At the foot of a chromatography column, a block with a Luer socket takes the column's outlet and its 24 N push; this part covers the block against drips and knocks. In mm from the column's axis (x to the side, y to the front) and up from the instrument's floor (z), the block spans x = -22 to 14, y = ±14 and z = 0 to 24, and the socket rises from it with a hexagon 11.5 across its corners, its mouth at z = 40. A tube nut with a 6.35 shank leaves the block towards -x at z = 9. Tapping screws of 2.9 come 8.3 up through the floor at x = ±25, y = -20. The floor's front edge is rounded by 37 about the axis, a tower's face stands at y = -65 and a wall at x = -43.3. Common solvents such as hexane, ethyl acetate and dichloromethane may drip on it; make 600 a year.

As a cover it should carry none of the column's 24 N. Its top wall therefore passes 0.5 mm above the block, and a 14 mm hole leaves more than 1 mm round the socket's hexagon.

Polypropylene bears drips of these solvents, and at 600 a year a simple two-plate mould gives the hollow shape, its bosses and its openings in one shot. Walls are 2.5 mm throughout.

In plan it is a D, 76 mm wide. The round front has a 38 mm radius and hides the floor's edge by 1 mm. The straight back stops 0.5 mm from the tower. It is 27 mm high, well below the socket's mouth, so the column seats freely.

The tube nut leaves through a notch 14 mm high that is open at the bottom. The cover can be lowered over the block, and the mould needs no slide.

Two cored bosses inside take the screws from below, so none show.

The part in CadQuery (millimetres):

```python
"""Column foot."""

import cadquery as cq

DRAFT = 1
PILOT = 2.4
RACK_WALL = 2.5
TOWER_Y = 315
FOOT_R = 38
FOOT_H = 27
FOOT_BOSSES = [(-25, -20), (25, -20)]
FOOT_Y = 380


def bosses(body, points, z0, z1, d=6.5):
    """Cored bosses that hang from a wall at z1."""
    plane = cq.Workplane("XY", origin=(0, 0, z0))
    posts = plane.pushPoints(points).circle(d / 2).extrude(z1 - z0, taper=-DRAFT)
    cores = plane.pushPoints(points).circle(PILOT / 2).extrude(z1 - z0, taper=0.6)
    return body.union(posts).cut(cores)


def foot_form(inset=0):
    r, rear = FOOT_R - inset, TOWER_Y + 0.5 + inset - FOOT_Y
    return (
        cq.Workplane("XY")
        .moveTo(-r, 0)
        .lineTo(-r, rear)
        .lineTo(r, rear)
        .lineTo(r, 0)
        .threePointArc((0, r), (-r, 0))
        .close()
        .extrude(FOOT_H - inset, taper=3)
        .faces(">Z")
        .edges()
        .fillet(4 - inset)
    )


foot = foot_form().cut(foot_form(RACK_WALL))
foot = foot.cut(
    cq.Workplane("XY", origin=(0, 0, FOOT_H)).circle(14 / 2).extrude(-RACK_WALL)
)

# way in for the outlet's nut
foot = foot.cut(
    cq.Workplane("YZ", origin=(-FOOT_R, 0, 0))
    .polyline([(-6, 0), (6, 0), (4.5, 14), (-4.5, 14)])
    .close()
    .extrude(6)
)

foot = bosses(foot, FOOT_BOSSES, 0, FOOT_H - RACK_WALL)

result = foot
```
